A drone's folding arm hangs on this bracket, which stands between the two plates of the body. Datum: the bracket's outer face where the arm's axis crosses it; x outwards, y across, z up.

- Plates at z = −75.5 and 44.5. Each has M5 screws at x = −6, y = ±27; the lower one also has 3 mm dowels at x = −6, y = ±19.
- Fold pin, 6 mm, along y at x = 22, z = 26. The arm's tongue is 22 mm wide over its bush flanges.
- The arm's heel is drawn onto the face at z = −34 by an M6 screw with 4,000 N.
- Two plungers, M10 × 1 with 8 mm of thread, enter from −y: the latch at x = 12, z = −40 (1,260 N), the folded lock at x = 8.8, z = 30.8 (1,600 N).
- Cable grommet on the axis, for a 25 mm hole in a 1.5 mm panel.
- Thrust: 147 N, 636 mm beyond the pin.
- Outdoors, in spray. 600 a year.

The thrust moment, 93 N·m, arrives as a push and a pull 60 mm apart, so the material belongs at the pin, at the heel and in the ribs between them. The bracket is milled from 6061 and anodised.

It is 12 mm thick and 104 mm wide, pocketed from the back to a 1.5 mm web, which is also what the grommet needs. Two upright ribs stand behind the lugs, and a 13 mm cross rib backs the heel screw, whose 8 mm hole takes a steel threaded insert through the full 12 mm.

The lugs are 8 mm thick, the length of the plungers' thread, and 22.2 mm apart, which leaves the tongue 0.2 mm of play. Their mouths are chamfered to guide the tongue in. A third lug carries the latch. Solid bosses at both ends give the M5 screws 12 mm of thread. Five short fins stand on each side of the face.

CAD program (CadQuery, mm):

```python
"""Root bracket."""

import math

import cadquery as cq

FACE_W = 104
BELLY_Z = 395
PLATE_T = 2.5
WALL_H = 120
FLOOR_Z = BELLY_Z + PLATE_T
ROOF_Z = FLOOR_Z + WALL_H
ARM_Z = 473
BRACKET_T, BRACKET_WEB, BRACKET_RIM, BRACKET_EDGE = 12, 1.5, 2.5, 1.5
BRACKET_RIB, HEEL_RIB = (16, 19), 13  # the upright ribs from the middle, and the width of the cross rib
BRACKET_SCREWS, BRACKET_THREAD, BRACKET_BOSS = 54, 12, (12, 14)
BRACKET_DOWELS, DOWEL, DOWEL_DEPTH = 38, (3, 8), 6  # two spring pins set each bracket on the bottom plate
POCKET_R = 5.3  # corners of pockets
FIN, FIN_PITCH, FIN_COUNT, FIN_AT = (18, 3, 4), 9.5, 5, (42, -49.5)
PIN_OUT, FOLD_Z = 22, 26  # the fold pin lies above the arm's axis
FOLD_PIN_D = 6
LUG_R = 8
LUG_T = 8
FOLD_GAP = 22.2
LUG_HEAD, LUG_CORNER, LUG_LEAD = 40, 4, 1  # the folded arm's hub stops on the lugs' upper corners
HEEL_Z = -34
HEEL_INSERT = (8, 12)
LATCH_X = 12
LATCH_Z = -40
LATCH_LUG = (21, 23)
LOCK_R = 14
LOCK_ANGLE = 160
LOCK_THREAD = 10
ROOT_GROMMET = (25, 31, 2)  # hole, flange, lip
LEAD_IN = 0.5  # at the mouths of bores

LOCK_AT = (
    PIN_OUT + LOCK_R * math.cos(math.radians(LOCK_ANGLE)),
    FOLD_Z + LOCK_R * math.sin(math.radians(LOCK_ANGLE)),
)
BRACKET_FOOT, BRACKET_HEAD = FLOOR_Z - ARM_Z, ROOF_Z - ARM_Z
BRACKET_HOLES = [(-BRACKET_T / 2, side * BRACKET_SCREWS / 2) for side in (1, -1)]
DOWEL_HOLES = [(-BRACKET_T / 2, side * BRACKET_DOWELS / 2) for side in (1, -1)]


def bracket_pockets():
    middle, height = (BRACKET_FOOT + BRACKET_HEAD) / 2, WALL_H - 2 * BRACKET_RIM
    reach = (BRACKET_SCREWS + BRACKET_BOSS[0]) / 2 - BRACKET_RIB[0]
    web = cq.Workplane("YZ", origin=(-BRACKET_WEB, 0, middle))
    ribs = (
        web.rarray(sum(BRACKET_RIB), 1, 2, 1)
        .rect(BRACKET_RIB[1] - BRACKET_RIB[0], WALL_H)
        .extrude(-BRACKET_T)
    )
    bosses = (
        cq.Workplane("YZ", origin=(-BRACKET_WEB, 0, middle))
        .rarray(2 * BRACKET_RIB[0] + reach, WALL_H, 2, 2)
        .rect(reach, 2 * BRACKET_BOSS[1])
        .extrude(-BRACKET_T)
    )
    # a rib for the heel's screw
    heel = (
        cq.Workplane("YZ", origin=(-BRACKET_WEB, 0, HEEL_Z))
        .rect(2 * BRACKET_RIB[0], HEEL_RIB)
        .extrude(-BRACKET_T)
    )
    return (
        cq.Workplane("YZ", origin=(-BRACKET_WEB, 0, middle))
        .rect(FACE_W - 2 * BRACKET_EDGE, height)
        .extrude(-BRACKET_T)
        .cut(ribs)
        .cut(bosses)
        .cut(heel)
        .edges("|X")
        .fillet(POCKET_R)
    )


bracket = (
    cq.Workplane("XY", origin=(-BRACKET_T / 2, 0, BRACKET_FOOT))
    .box(BRACKET_T, FACE_W, WALL_H, centered=(True, True, False))
    .cut(bracket_pockets())
)

lug = (
    cq.Workplane("XZ", origin=(0, FOLD_GAP / 2 + LUG_T, 0))
    .moveTo(0, FOLD_Z - LUG_R)
    .rect(PIN_OUT + LUG_R, LUG_HEAD - FOLD_Z + LUG_R, centered=False)
    .extrude(LUG_T)
    .edges(">X and <Z")
    .fillet(LUG_R)
    .edges(">X and >Z")
    .fillet(LUG_CORNER)
)
latch_lug = (
    cq.Workplane("XZ", origin=(0, -FOLD_GAP / 2, 0))
    .center(LATCH_LUG[0] / 2, LATCH_Z)
    .rect(*LATCH_LUG)
    .extrude(LUG_T)
    .edges("|Y and >X")
    .fillet(LUG_CORNER)
)
bracket = bracket.union(lug).union(lug.mirror("XZ")).union(latch_lug)

# the fork's lead-in
lead_in = (
    cq.Workplane("XY", origin=(PIN_OUT + LUG_R, 0, FOLD_Z - LUG_R))
    .polyline(
        [
            (x, side * (FOLD_GAP / 2 + LUG_LEAD + x))
            for side, x in ((1, 0), (1, -2 * LUG_LEAD), (-1, -2 * LUG_LEAD), (-1, 0))
        ]
    )
    .close()
    .extrude(LUG_HEAD)
)
bracket = (
    bracket.cut(lead_in)
    .copyWorkplane(cq.Workplane("ZX", origin=(PIN_OUT, FOLD_GAP / 2 + LUG_T, FOLD_Z)))
    .cskHole(FOLD_PIN_D, FOLD_PIN_D + 2 * LEAD_IN, 90, depth=FACE_W)
)

lock_holes = (
    cq.Workplane("XZ")
    .pushPoints([LOCK_AT, (LATCH_X, LATCH_Z)])
    .circle(LOCK_THREAD / 2)
    .extrude(FACE_W)
)
heel_hole = (
    cq.Workplane("YZ", origin=(0, 0, HEEL_Z))
    .circle(HEEL_INSERT[0] / 2)
    .extrude(2 * BRACKET_T, both=True)
)
dowel_holes = (
    cq.Workplane("XY", origin=(0, 0, BRACKET_FOOT))
    .pushPoints(DOWEL_HOLES)
    .circle(DOWEL[0] / 2)
    .extrude(DOWEL_DEPTH)
)
bracket = bracket.cut(lock_holes).cut(heel_hole).cut(dowel_holes)

fins = (
    cq.Workplane("YZ", origin=(0, 0, FIN_AT[1]))
    .rarray(2 * FIN_AT[0], FIN_PITCH, 2, FIN_COUNT)
    .rect(*FIN[:2])
    .extrude(FIN[2])
)
grommet_hole = cq.Workplane("YZ").circle(ROOT_GROMMET[0] / 2).extrude(BRACKET_T, both=True)
bracket = bracket.union(fins).cut(grommet_hole)

for z, depth in ((BRACKET_FOOT, BRACKET_THREAD), (BRACKET_HEAD, -BRACKET_THREAD)):
    screw_holes = (
        cq.Workplane("XY", origin=(0, 0, z))
        .pushPoints(BRACKET_HOLES)
        .circle(5 / 2)
        .extrude(depth)
    )
    bracket = bracket.cut(screw_holes)

result = bracket
```
